Inside a vehicle's tail, a core of four servos has to hang from the hull so that their gears mesh without adjustment. This part joins core and hull. Its aft face is the datum for both.

The hull has a flat step there, from 60 to 75 mm radius, broken by pockets on the diagonals. It has eight M4 threads on a 130 mm circle, 13° either side of 0°, 90°, 180° and 270°, and 3 mm pins at 0° and 175°, standing out 5 mm.

The core's aft plate also lies on the datum. Four posts meet the part from the front, on a 64 mm circle at 45°, 135°, 225° and 310°. M4 screws run through plate and part into them.

Servo cases, 20 mm wide, stand at 0°, 90°, 180° and 270° beside the part. Their gears reach 56 mm radius. Each gear pushes back with up to 143 N. Dry air; the part carries heat to the hull. Twenty a year.

Hull and core both locate on one face, so the part should be a single flat sheet with no step between them. I laser-cut it from 4.76 mm 5052-H32, which is flat enough as bought and conducts heat from the posts to the hull.

A ring from 58.5 to 71.5 mm radius covers the hull's screws and clears the gears by 2.5 mm. Four arms, 14 mm wide, reach inward between the servo cases to the posts. The arm at 310° comes closest to a case and still clears it by 3.6 mm. Fillets of 4 mm ease the corners where arms meet ring.

All screw holes are 4.5 mm, so the screws clamp and don't locate. Two 3.1 mm holes fit over the hull's pins. These are not opposite each other, so the core enters in one position only. The holes are drilled in a jig after cutting.

The model, in CadQuery:

```python
"""Carrier plate, built about the hull's axis: +x is up, +y to port, and z runs aft from its front face, so the datum is at z = 4.76."""

import math
import cadquery as cq


def polar(r, angle):
    return r * math.cos(math.radians(angle)), r * math.sin(math.radians(angle))


CLEARANCE = {2: 2.4, 2.5: 2.9, 3: 3.4, 4: 4.5, 5: 5.5}
PIN_HOLE_D = 3.1
DIAGONALS = [45 + 90 * k for k in range(4)]
FIN_ANGLES = [90 * k for k in range(4)]  # upper, port, lower, starboard
CARRIER_T, CARRIER_R, CARRIER_ARM_W, CARRIER_FILLET = 4.76, (58.5, 71.5), 14, 4
CARRIER_SCREW_R = sum(CARRIER_R) / 2
CARRIER_ANGLES = [a + side * 13 for a in FIN_ANGLES for side in (-1, 1)]
CARRIER_PIN_ANGLES = (0, 175)  # not opposite, so that the core goes in one way only
POST_R, POST_ANGLES = 32, (*DIAGONALS[:3], DIAGONALS[3] - 5)  # the last is 5 degrees off its diagonal, so that the plate fits the posts in one way only


def axial(r, angles):
    """Places on a bolt circle."""
    return [polar(r, a) for a in angles]


def carrier_blank():
    """A ring with four arms that reach in between the servos."""
    blank = cq.Workplane("XY").circle(CARRIER_R[1]).circle(CARRIER_R[0]).extrude(CARRIER_T)
    for a in POST_ANGLES:
        arm = (
            cq.Workplane("XY")
            .center(*polar((POST_R + CARRIER_R[0]) / 2, a))
            .slot2D(CARRIER_R[0] - POST_R + CARRIER_ARM_W, CARRIER_ARM_W, a)
            .extrude(CARRIER_T)
        )
        blank = blank.union(arm)
    return (
        blank.edges("|Z")
        .filter(lambda e: abs(math.hypot(e.Center().x, e.Center().y) - CARRIER_R[0]) < 0.01 and abs(e.Center().y) > 1)
        .fillet(CARRIER_FILLET)
    )


plate = (
    carrier_blank()
    .faces(">Z")
    .workplane(origin=(0, 0, CARRIER_T))
    .pushPoints(axial(POST_R, POST_ANGLES) + axial(CARRIER_SCREW_R, CARRIER_ANGLES))
    .hole(CLEARANCE[4])
    .pushPoints(axial(CARRIER_SCREW_R, CARRIER_PIN_ANGLES))
    .hole(PIN_HOLE_D)
)

result = plate
```
